- In a cabinet terminal, this part presses one copper wire of 0.5 to 4 mm² up against a fixed contact bar.
- Datum: the bar's underside, on the screw's axis. The bar is 3.2 mm wide and 0.8 mm thick and runs front to back.
- An M3 x 0.5 screw stands on the bar and does not rise. At 0.5 Nm it thrusts an estimated 1,200 N, which the plastic housing must not carry.
- Housing well: 5.8 mm wide and 5.3 mm front to back, from 4.3 mm below the datum to 7.6 mm above.
- The wire enters through a throat 3.4 mm wide and 3.2 mm high, just below the datum, ending 4 mm in front of the axis. No wire may slip in beneath a raised clamp.
- A 3.4 mm wide slot in the well's front reaches 4.2 mm forward of the axis and is free to 7 mm below the datum.
- Dry, warm cabinet air. 220,000 a year.

To keep the clamping force out of the plastic, a closed steel loop surrounds bar and wire, and the screw draws its floor up against the wire.

The loop is one 1 mm strip, blanked and folded, which suits 220,000 a year. Its ends overlap as a double roof, tapped M3 through both plies. That gives 2 mm of thread, or four turns, where one ply would give two, and the screw locks the fold shut. Zinc plating protects the cage from rust.

It is 5.6 mm wide and 5 mm deep, so the well's walls stop it turning. Fully down, the floor lies 3.3 mm under the bar, just below the throat. A 2.6 mm wide guard, folded down in front, still covers the throat's height when the cage is up.

The two walls see 1,200/(2 x 5 x 1) = 120 MPa. The floor is the weak point: with the wire on its centre line, 1,200 x 4.6/8 over 5 x 1²/6 mm³ is roughly 800 MPa. In mild steel DC01, which yields at 280 MPa at most, it would bend: even fully plastic it would hold only 8 x 280 x (5 x 1²/4)/4.6, about 610 N, or half the thrust. So the strip is C35, folded and tapped soft, then hardened and tempered to 350 to 380 HV and only then plated. Steel this hard can crack from the hydrogen that plating leaves in it, so the cages are baked straight afterwards. The hardened strip yields at about 900 MPa, and the same floor holds about 1,950 N. It must still be tested at 0.5 Nm.

The model, in build123d:

```python
"""Clamp cage. Folded strip of C35, hardened after tapping. The screw locks the roof's two plies, stands on the bar and draws the sole up against the wire"""

from build123d import *

PLAY = 0.1
OPENING = 3.2
CAGE_W, CAGE_D, CAGE_T, CAGE_R, CAGE_ROOF, PLY_GAP = 5.6, 5, 1, 0.5, 1.1, 0.2
THREAD = 3
CAGE_FLOOR = -OPENING - PLAY - CAGE_T
CAGE_TOP = CAGE_ROOF + 2 * CAGE_T + PLY_GAP
GUARD_W, GUARD_Y, GUARD_Z = CAGE_W - 2 * (CAGE_T + CAGE_R), -CAGE_D / 2 - CAGE_R - CAGE_T, -2 * (OPENING + PLAY)


def cage_path():
    """Corners (x, z) of the strip's middle, from the roof's inner ply round the sole to its outer ply."""
    wall, sole, inner, outer = (CAGE_W - CAGE_T) / 2, CAGE_FLOOR + CAGE_T / 2, CAGE_ROOF + CAGE_T / 2, CAGE_TOP - CAGE_T / 2
    return [(wall - CAGE_T / 2 - 1.5 * PLAY, inner), (-wall, inner), (-wall, sole), (wall, sole), (wall, outer), (-CAGE_W / 2, outer)]


sole, guard, radius = CAGE_FLOOR + CAGE_T / 2, GUARD_Y + CAGE_T / 2, CAGE_R + CAGE_T / 2
with BuildPart() as cage:
    with BuildSketch(Plane.XZ):
        with BuildLine():
            FilletPolyline(*cage_path(), radius=radius)
        trace(line_width=CAGE_T)
    extrude(amount=CAGE_D / 2, both=True)
    with BuildSketch(Plane.YZ):  # the guard shuts the throat under the rising sole
        with BuildLine():
            FilletPolyline((0, sole), (guard, sole), (guard, GUARD_Z), radius=radius)
        trace(line_width=CAGE_T)
    extrude(amount=GUARD_W / 2, both=True)
    with BuildSketch():
        Circle(THREAD / 2)  # M3
    extrude(amount=CAGE_TOP, mode=Mode.SUBTRACT)

result = cage.part
```
